- Connects a ring of magnets to a hollow steel motor shaft, and holds the front ball bearing's inner ring against its shoulder.
- Datum: rear face of that inner ring (30 mm bore); distances run rearward.
- Shaft seat: 27.06 mm, from 0 to 11; shaft bore 20.
- Magnet ring: bore 40, outside 48.1, from 6 to 21.
- Fixed parts to clear: a retaining ring with 38.6 mm opening, from 0 to 1.5; a housing wall ending at 2.5, bore 42; a bearing carrier 35.5 across that reaches in from the rear as far as 10.5.
- Torque up to 2.7 N·m, 3,890 rpm, up to 100 °C.
- 1,500 pieces a year.

A fixed bearing carrier has to reach inside the magnets, so the hub becomes a cup: a solid web in front, and a thin rim that carries the ring. It is turned from 7075-T6, with shaft bore and rotor seat cut in one chucking so that the air gap stays even.

The bore is 27 mm, a 0.06 mm press on the shaft. Aluminium grows faster than steel, and at 100 °C about 0.035 mm is left. That still holds roughly 0.1 × 14 MPa × 740 mm² × 13.5 mm = 14 N·m, five times the peak.

A nose 33 mm across bears on the inner ring and passes well inside the retaining ring. A collar of 43 mm then stops the magnets at 6 mm. Their seat is 39.95 mm, leaving 0.05 mm for adhesive.

The web ends at 9.5 mm, 1 mm short of the carrier. The rim is bored 37 mm, which clears the carrier by 0.75 mm all round and leaves a wall of about 1.5 mm.

The part in CadQuery (millimetres):

```python
"""Rotor hub. Pressed on the shaft, it clamps the front bearing and carries the bonded magnet rotor.

Z runs rearward; the rear face of the bearing's inner ring, from which the brief measures, is at z = 27.
"""

import cadquery as cq

EDGE = 0.3  # broken edge
LEAD = 0.5  # lead-in of a seat
BOND = 0.05  # gap of a bonded seat
FRONT_BEARING = (30, 42, 7)  # ISO 15, 6806
FRONT_BEARING_Z = 20
SNAP_RING_Z = FRONT_BEARING_Z + FRONT_BEARING[2]
ABUTMENT_D = 33  # bears on the front bearing's inner ring
HUB_SEAT_D = 27
HUB_COLLAR_D = 43
HUB_COLLAR_T = 1.5
HUB_WEB_BACK = 36.5
HUB_RIM_BORE = 37
STACK_Z = 33.5
STACK_L = 14
ROTOR_BORE = 40
ROTOR_Z = STACK_Z - 0.5
ROTOR_L = STACK_L + 1


def section(corners):
    """Half section of a round piece, with its chamfers and radii."""
    points = [(d / 2, z) for d, z, *_ in corners]
    half = cq.Sketch().polygon(points + points[:1])
    for d, z, *size in corners:
        if size:
            corner = half.reset().vertices(cq.selectors.NearestToPointSelector((d / 2, z, 0)))
            half = corner.chamfer(size[0]) if size[0] > 0 else corner.fillet(-size[0])
    return half.reset()


ROTOR_HUB_SECTION = [
    (HUB_SEAT_D, SNAP_RING_Z, LEAD), (ABUTMENT_D, SNAP_RING_Z, EDGE), (ABUTMENT_D, ROTOR_Z - HUB_COLLAR_T, -LEAD), (HUB_COLLAR_D, ROTOR_Z - HUB_COLLAR_T, EDGE),
    (HUB_COLLAR_D, ROTOR_Z), (ROTOR_BORE - BOND, ROTOR_Z), (ROTOR_BORE - BOND, ROTOR_Z + ROTOR_L, LEAD), (HUB_RIM_BORE, ROTOR_Z + ROTOR_L, EDGE),
    (HUB_RIM_BORE, HUB_WEB_BACK, -LEAD), (HUB_SEAT_D, HUB_WEB_BACK, EDGE)]

hub = cq.Workplane("XZ").placeSketch(section(ROTOR_HUB_SECTION)).revolve(360, (0, 0, 0), (0, 1, 0))

result = hub
```
